On top of a hollow machine column, 216 mm wide and 540 mm deep outside, stands a closed steel bracket that holds one end of an overhead beam. This part is the bracket's base and makes the separable joint to the column, whose top plate, 20 mm thick, will be drilled to match. From the column's centre, the bracket's 10 mm side plates have their outer faces at ±108 mm and run from 270 mm in front to 235 mm behind. The beam loads it with 6 kN, 600 mm behind the centre. A cable bundle 40 mm across rises 170 mm behind the centre. The joint may stand out up to 45 mm round the column; there is no access inside the bracket. Yearly need: 20.

The closed bracket rules out nuts on its inside, so the plate itself is threaded and the screws come from below, outside the column walls. That needs a ledge: the plate is 282 × 600 mm, which stands out 33 mm at the sides and 30 mm at front and back.

Sixteen M10 threads lie on that ledge, twelve along the sides and four at the ends. The load acts 300 mm behind the joint's rear edge and tips it there with 6 kN × 300 mm = 1.8 kN m. The foremost screws then carry about 0.46 kN each, 8 MPa on their 58 mm².

The plate is 20 mm S235, laser-cut, and is drilled and tapped after the bracket is welded, so weld shrinkage does not shift the pattern. A 130 × 400 mm opening with 30 mm corners passes the cables and reaches 30 mm behind the bundle's middle.

The model, in CadQuery:

```python
"""Bracket flange."""

import cadquery as cq


def grid(us, vs):
    return [(u, v) for u in us for v in vs]


def both(*values):
    return [side * v for v in values for side in (-1, 1)]


FLANGE_L = 282
FLANGE_W = 600
FLANGE_T = 20
BOLT_OFF = 126
FLANGE_BOLTS = grid(both(BOLT_OFF), both(135, 200, 265)) + grid(both(60), both(286))
FLOOR = (True, True, False)

hole = 10

# cable way
cable_way = (
    cq.Workplane("XY")
    .box(130, 400, FLANGE_T, centered=FLOOR)
    .edges("|Z")
    .fillet(30)
)

plate = (
    cq.Workplane("XY")
    .box(FLANGE_L, FLANGE_W, FLANGE_T, centered=FLOOR)
    .edges("|Z")
    .fillet(5)
    .cut(cable_way)
    .faces(">Z")
    .workplane(origin=(0, 0, 0))
    .pushPoints(FLANGE_BOLTS)
    .hole(hole)
)

result = plate
```
